- Job: floor of a forklift's battery bay. It joins the two bulkheads and carries the battery.
- Datum: truck centreline, top face of the floor, outer face of the front bulkhead. Distances run rearward.
- Bulkheads stand on it at 0 to 15 and 825 to 855 mm, over its full width.
- Two battery rails, 60 mm wide and 1,010 long, lie across it, centred at 210 and 565.
- Battery: 930 kg; count double for dock edges. Its foot is held down by four M16 bolts at x = 558.5, at 157, 307, 467 and 617.
- A pump stands on four M8 screws at x = -25 and 145, at 688 and 788.
- Room: side panels hang at x = ±588. The top face is 160 above ground, and 130 must stay clear.
- Water may collect in the bay.
- 150 a year.

The floor spans 810 mm between the bulkheads, with the battery on two lines. At double weight the bending moment is about 2.2 kN m. A plate 15 mm thick, counted over the rails' 1,010 mm, has a section modulus of 37,900 mm³, so it sees 58 MPa. Mild steel S235 is enough, and it welds easily to the bulkheads.

Thickness is set as much by the bolts: 15 mm gives the M16 threads nearly one diameter, so no nuts are needed underneath. It also leaves 145 mm above ground.

The plate is a plain rectangle, 1,172 x 855 mm, laser cut. It ends flush with the bulkheads' outer faces and 2 mm inside each side panel. The eight threaded holes are drilled in a jig and tapped through. A 30 mm hole on the centreline, 75 mm from the front, drains the bay.

The model, in build123d:

```python
"""Bay floor. x: the truck's right, y: forward, z: up; the origin lies on the ground under the drive axle. The brief's datum is at y = -545, z = 160, and its distances run toward -y."""

import math
from dataclasses import dataclass
from build123d import *

BODY_X = 588
DECK_Z = 160
BAY_REAR, BAY_FRONT = -1370, -560
REAR_WALL_T, FRONT_WALL_T, BAY_FLOOR_T = 30, 15, 15
TAIL_Y, NOSE_Y = BAY_REAR - REAR_WALL_T, BAY_FRONT + FRONT_WALL_T
BATTERY_AT, BATTERY_SIZE = (20, -932, 170), (1021, 525, 740)
CUT = Mode.SUBTRACT


def grid(us, vs):
    return [(u, v) for u in us for v in vs]


def level(z):
    return Plane.XY.offset(z)


def path(corners, closed=False):
    """Lines through the corners, with an arc at each that has a radius."""
    points, stops = [Vector(*c[:2]) for c in corners], []
    for k, (p, c) in enumerate(zip(points, corners)):
        if len(c) > 2 and c[2] > 0 and (closed or 0 < k < len(points) - 1):
            a, b = (points[k - 1] - p).normalized(), (points[(k + 1) % len(points)] - p).normalized()
            half = math.radians(a.get_angle(b)) / 2
            stops.append((p + a * c[2] / math.tan(half), p + (a + b).normalized() * (c[2] / math.sin(half) - c[2]), p + b * c[2] / math.tan(half)))
        else:
            stops.append((p,))
    edges = []
    for k, stop in enumerate(stops):
        if len(stop) == 3:
            edges.append(Edge.make_three_point_arc(*stop))
        if (closed or k < len(stops) - 1) and (stop[-1] - (ahead := stops[(k + 1) % len(stops)][0])).length > 1e-6:
            edges.append(Edge.make_line(stop[-1], ahead))
    return Wire(edges)


def upright(wire):
    face = Face(wire)
    return face if face.normal_at().Z > 0 else -face


class Outline(BaseSketchObject):
    def __init__(self, corners, mode=Mode.ADD):
        super().__init__(upright(path(corners, True)), mode=mode)


class Panel(Outline):
    def __init__(self, u0, u1, v0, v1, r=0, mode=Mode.ADD):
        super().__init__([(u0, v0, r), (u1, v0, r), (u1, v1, r), (u0, v1, r)], mode)


def chamfered(section):
    points, corners = [Vector(c[0] / 2, c[1]) for c in section], []
    for k, (p, c) in enumerate(zip(points, section)):
        corners += [p + (q - p).normalized() * c[2] for q in (points[k - 1], points[(k + 1) % len(points)])] if len(c) > 2 else [p]
    return [(round(2 * p.X, 4), round(p.Y, 4)) for p in corners]


class Turned(BasePartObject):
    """A section of (diameter, z) or (diameter, z, chamfer), revolved about z."""

    def __init__(self, section, mode=Mode.ADD):
        super().__init__(Solid.revolve(Face(Wire.make_polygon([(d / 2, 0, z) for d, z in chamfered(section)])), 360, Axis.Z), mode=mode)


def holes(d, *centres):
    with Locations(*centres):
        Circle(d / 2, mode=CUT)


HOME, FLIP = Location(), Rot(180, 0, 0)
PITCH = {3: 0.5, 4: 0.7, 5: 0.8, 6: 1, 8: 1.25, 10: 1.5, 12: 1.75, 16: 2, 20: 2.5, 24: 3}
HEX = "ISO4017"
CAP = "ISO4762"


@dataclass(frozen=True)
class Screws:
    """Like screws whose heads bear on a plane; out = -1 puts the heads behind it. grip is the thickness that they clamp."""
    standard: str
    d: int
    length: float
    grip: float
    plane: Plane
    centres: list
    out: int = 1

    def places(self, *frames):
        return [f * self.plane.location * Pos(*c) * (FLIP if self.out < 0 else HOME) for f in frames or [HOME] for c in self.centres]

    def threads(self, *frames):
        return [thread(self.d, (p * Pos(0, 0, -self.grip)).position, (p * Pos(0, 0, -self.length - 2 * PITCH[self.d])).position) for p in self.places(*frames)]


def thread(d, start, end, male=False, pitch=None):
    start, end = ((0, 0, p) if isinstance(p, (int, float)) else p for p in (start, end))
    return {"male": male, "d": d, "pitch": pitch or PITCH[d], "from": list(start), "to": list(end)}


def tapped(s, *frames, through=None):
    """The screws' threads: through that thickness, or blind with the tap drill's run-out."""
    floor, core = -s.length - 2 * PITCH[s.d], round(s.d - PITCH[s.d] + 0.01, 1)
    drilled = floor - 2 * PITCH[s.d]
    end = [(s.d, -s.grip - through), (0, -s.grip - through)] if through else [(s.d, floor), (core, floor), (core, drilled), (0, drilled - 0.3 * core)]
    with Locations(*s.places(*frames)):
        Turned([(0, -s.grip), (s.d, -s.grip), *end], mode=CUT)


BATTERY_BOLTS = Screws(HEX, 16, 35, 20, level(10), grid((BATTERY_SIZE[0] / 2 + 28,), (-230, -80, 80, 230)))
BOX_SCREWS = Screws(CAP, 8, 20, 6, level(6), grid((-85, 85), (-50, 50)))
STEER_PUMP = Pos(60, -1283, DECK_Z)

with BuildPart() as floor:
    with BuildSketch(level(DECK_Z)):
        Panel(-BODY_X + 2, BODY_X - 2, TAIL_Y, NOSE_Y)
        holes(30, (0, -620))  # drain
    extrude(amount=-BAY_FLOOR_T)
    tapped(BATTERY_BOLTS, Pos(BATTERY_AT), through=BAY_FLOOR_T)
    tapped(BOX_SCREWS, STEER_PUMP, through=BAY_FLOOR_T)

result = floor.part
```
